The fork tilts at a robot's wrist and carries the tool's turning reducer. Datum: wrist centre, x along the pitch axis, z up, in mm.

- Left: the pitch reducer's case, flange 159 × 16 seated at x = −88, pilot 133, twelve M6 on a 146 circle. It locates the fork. A cover with a 166 pilot closes it, on ten M6.
- Right: a bearing 60 × 78 × 10 at x = 66 to 76. Two gears, 90 across, turn at x = 81 to 93, one on the pitch axis and one 87 below. The lower one's sleeve has a 36 pilot, a seat at x = 70 and four M5 on a 47 circle. A flat cover closes the gears in at x = 96, on six M5.
- Below, z = −124: the turn reducer, pilot 96, eight M5 on a 109 circle. Its grease comes in above it, through an M10 × 1 hole at y = 31, z = −80. A flush plug closes it and gives way to a nipple only for greasing: one left in would strike the wrist housing's neck.
- The wrist housing between them fills x = ±59 and a 60 radius. Its neck, 94 across and farther out 88, runs off along +y, and from y = 100 it has a flange 118 square. The fork's foot swings to within 60 degrees of the neck below it and 70 above.
- 6 mm zeroing pins pass the right side at z = 70 and −166.
- 900 N m of pitch torque, 80 kg below. 300 a year.

The pitch torque enters at the left and leaves at the bottom, so the fork is unequal: a strong ring, a lighter cheek, and a saddle between them. The saddle is 107.5 mm wide where it leaves the ring and narrows to 90.5 where it meets the cheek. It stays 62 mm from the pitch axis, and both sides start at x = ±62, which clears the housing by 2 to 3 mm. At the lower end of the tilt the saddle's rounded shoulder passes the housing's neck by about 1.5 mm, and the upper edge of the fork's foot passes the neck's flange by about 2. All these faces are as cast there, so a casting that runs large is ground back.

The ring is 194 mm across. The cover's M6 threads lie on a 180 circle, with 4 mm of metal on either side. The cheek is 34 mm thick and holds both gears in one room, open to the outside for a flat cover.

The bearing's bore is 0.5 mm deeper than the bearing and 0.03 mm wider. The bearing finds its own place and the reducer alone locates the fork.

Ring, cheek and flange rooms are cored, so sand casting in A356-T6 fits 300 a year and keeps the wrist light. The bores are then milled from three sides. Two small ears take the pins.

The model, in CadQuery:

```python
"""Wrist fork."""

import math
import cadquery as cq

FLANGE_DROP = 175
WRIST_HOME_D = 6
DRAFT = 1.5
STOCK = 3  # on cast faces that are machined
BOND = 0.03  # the play of a seat that is filled with retaining compound
LEAD = 0.5  # lead-in chamfer
PITCH = {5: 0.8, 6: 1}

# the pitch reducer (B) and the turn reducer (T)
B_FLANGE, B_PILOT, B_FACE = 16, 133, 45
B_CASE_M, B_CASE_R, B_CASE_COUNT = 6, 73, 12
T_PILOT, T_BACK = 96, 12
T_CASE_M, T_CASE_R, T_CASE_COUNT = 5, 54.5, 8
B6812 = (60, 78, 10)
CHEEK_MODULE, CHEEK_TEETH = 1.5, 58
CROSS_DROP = CHEEK_MODULE * CHEEK_TEETH
WRIST_HALF = 59
FORK_GAP, RING_R, RING_X = 62, 97, -113
CHEEK_R, CHEEK_X, CHEEK_ROOM = 61, 96, 95
T_SEAT = 124
SLEEVE_PILOT = 36
PIVOT_BEARING = 66
CROSS_SEAT = 70
RING_BORE = 166
PITCH_HOME_R, EAR_X = 70, 94  # the pitch's zeroing pin goes through an ear on top of the cheek, into the wrist housing; the turn's goes through an ear below, into the rim of the tool flange under the turn reducer
FLANGE_T = 18
FORK_EARS = ((FORK_GAP + 1, PITCH_HOME_R), (73, FLANGE_T / 2 - FLANGE_DROP))  # for the homing pins: where each begins, and its hole's height

SEAT = -WRIST_HALF - B_FACE + B_FLANGE
SIDE_COVER = cq.Workplane("ZY", origin=(RING_X, 0, 0))
B_SEAT = cq.Workplane("ZY", origin=(SEAT, 0, 0))
T_AT = cq.Workplane("YX", origin=(0, 0, -T_SEAT))
CHEEK = cq.Workplane("YZ", origin=(CHEEK_X, 0, -CROSS_DROP / 2))
TURN_INLET = cq.Workplane(cq.Plane((0, 31, -80), (1, 0, 0), (0, 5, 4)))  # grease in, square to the saddle's side


def cross(x, z=0):
    """A workplane across the upper (z = 0) or lower cross axis, looking toward +x."""
    return cq.Workplane("YZ", origin=(x, 0, z))


def round_body(points):
    """A turned shape from corners (diameter, z)."""
    return (
        cq.Workplane("XZ")
        .polyline([(d / 2, z) for d, z in points])
        .close()
        .revolve(360, (0, 0), (0, 1))
    )


def bored(body, at, d, depth):
    """A bore with a lead-in."""
    tool = round_body([(0, 0), (d + 2 * LEAD, 0), (d, -LEAD), (d, -depth), (0, -depth)])
    return body.cut(tool.val().moved(at.plane.location))


def tapped(holes, m, depth):
    """Threads are plain, at the major diameter; a blind one is drilled three pitches deeper."""
    core = round(m - PITCH[m] + 0.001, 1)
    return holes.cboreHole(core, m, depth, depth + 3 * PITCH[m])


def outline(*points):
    """A flat outline from corners (u, v) or (u, v, radius), counter-clockwise."""
    corners = [p[:2] for p in points]
    flat = cq.Sketch().polygon(corners + corners[:1])
    for u, v, radius in (p for p in points if len(p) > 2):
        flat = flat.vertices(cq.selectors.NearestToPointSelector((u, v, 0))).fillet(radius).reset()
    return flat


def oblong(u0, u1, v0, v1, r=0):
    corners = [(u0, v0), (u1, v0), (u1, v1), (u0, v1)]
    return outline(*[(u, v, r) if r else (u, v) for u, v in corners])


def drawn(flat, reach, draft=DRAFT):
    """A cast mass: its outline lies on the parting plane and is drawn both ways with draft."""
    return cq.Workplane("XZ").placeSketch(flat).extrude(reach, both=True, taper=draft)


def fork_saddle():
    """Carries the pitch torque from the ring to the flange's boss; it is widest at the ring."""
    def section(half):
        side = [(half, -T_SEAT + 9.5, 3), (half, -103, 10), (17.5, -FORK_GAP - 1, 18)]
        return outline((0, -T_SEAT + 8, 100), *side, (0, -FORK_GAP, 40), *[(-y, z, r) for y, z, r in side[::-1]])
    return (
        cross(-80)
        .placeSketch(section(55), section(44).moved(cq.Location((0, 0, 160))))
        .loft(ruled=True)
    )


def fork_outside():
    ring = cross(-130).circle(RING_R).extrude(130).intersect(
        drawn(oblong(RING_X - STOCK - 2, -FORK_GAP, -T_SEAT - 4, 120), 110, draft=1.1)
    )
    ring_side = outline((-RING_R, 0), (-68, -T_SEAT + 3, 12), (0, -T_SEAT + 1), (68, -T_SEAT + 3, 12), (RING_R, 0))
    ring_side = cross(-130).placeSketch(ring_side).extrude(130).intersect(
        drawn(oblong(-88, -FORK_GAP, -T_SEAT - 4, -36), 110, draft=1.1)
    )
    cheek = oblong(-CHEEK_R, CHEEK_R, -CROSS_DROP - CHEEK_R, CHEEK_R, r=CHEEK_R - 0.5)
    cheek = cross(0).placeSketch(cheek).extrude(130).intersect(
        drawn(oblong(FORK_GAP, CHEEK_X + STOCK + 2, -170, 80), 70, draft=1.1)
    )
    fork = ring.union(ring_side).union(cheek).union(fork_saddle())

    # where the saddle meets the ring and the cheek
    roots = cq.selectors.BoxSelector(
        (-FORK_GAP - 3, -60, -118), (-FORK_GAP + 2, 60, -60), boundingbox=True
    ) + cq.selectors.BoxSelector(
        (FORK_GAP - 2, -60, -118), (FORK_GAP + 3, 60, -60), boundingbox=True
    )
    fork = fork.edges(roots).fillet(5)

    # the flange's boss
    bottom = -T_SEAT - STOCK
    fork = fork.union(round_body([(0, bottom), (134, bottom), (134, -114), (124, -107), (58, -82), (0, -78)]))

    for (x, z), root in zip(FORK_EARS, (CHEEK_R - 10, 10 - CHEEK_R - CROSS_DROP)):
        ear = drawn(oblong(x, EAR_X, min(root, z - 8), max(root, z + 8), 4), 8)
        fork = fork.union(ear.faces("|Y").edges().fillet(2))
    return fork


def make_wrist_fork():
    fork = fork_outside()

    # the ring, with the pitch reducer's seat
    fork = fork.copyWorkplane(cross(4 - FORK_GAP)).hole(127, 70)
    fork = fork.copyWorkplane(SIDE_COVER).circle(RING_R + 4).cutBlind(9)
    fork = bored(fork, SIDE_COVER, RING_BORE, SEAT - RING_X)
    fork = bored(fork, B_SEAT, B_PILOT, 29)
    fork = tapped(
        fork.copyWorkplane(B_SEAT).polarArray(B_CASE_R, 180 / B_CASE_COUNT, 360, B_CASE_COUNT), B_CASE_M, 16
    )
    fork = tapped(fork.copyWorkplane(SIDE_COVER).polarArray(90, 18, 360, 10), 6, 14)

    # the cheek
    fork = fork.copyWorkplane(CHEEK).rect(160, 250).cutBlind(9)
    for z in (0, -CROSS_DROP):
        fork = fork.copyWorkplane(cross(CHEEK_X, z)).hole(CHEEK_ROOM, CHEEK_X - PIVOT_BEARING - B6812[2])
    fork = bored(fork, cross(PIVOT_BEARING + B6812[2]), B6812[1] + BOND, B6812[2] + 0.5)  # the bearing finds its own depth: the reducer alone locates the fork
    fork = fork.copyWorkplane(cross(CHEEK_X)).hole(72, CHEEK_X - FORK_GAP + 2)
    fork = fork.copyWorkplane(cross(CHEEK_X, -CROSS_DROP)).hole(60, CHEEK_X - CROSS_SEAT)
    sleeve_seat = cross(CROSS_SEAT, -CROSS_DROP)
    fork = bored(fork, sleeve_seat, SLEEVE_PILOT, CROSS_SEAT + 4)
    fork = tapped(fork.copyWorkplane(sleeve_seat).polarArray(23.5, 45, 360, 4), 5, 9.5)
    u = 54 * math.sin(math.radians(50))
    v = CROSS_DROP / 2 + 54 * math.cos(math.radians(50))
    cheek_bolts = [(-u, -v), (u, -v), (u, v), (-u, v), (-50, 0), (50, 0)]
    fork = tapped(fork.copyWorkplane(CHEEK).pushPoints(cheek_bolts), 5, 13)

    # the turn reducer's seat
    fork = fork.copyWorkplane(T_AT).circle(142 / 2).cutBlind(30)
    fork = bored(fork, T_AT, T_PILOT, T_BACK + 1)
    fork = fork.copyWorkplane(T_AT).hole(38, T_SEAT - CROSS_DROP + 4)
    fork = tapped(
        fork.copyWorkplane(T_AT).polarArray(T_CASE_R, 180 / T_CASE_COUNT, 360, T_CASE_COUNT), T_CASE_M, 13
    )
    fork = fork.copyWorkplane(TURN_INLET.workplane(offset=3)).hole(10, 3 + 20 + 2)

    for x, z in FORK_EARS:
        fork = fork.copyWorkplane(cross(EAR_X, z)).hole(WRIST_HOME_D, EAR_X - x + 2)
    return fork


result = make_wrist_fork()
```
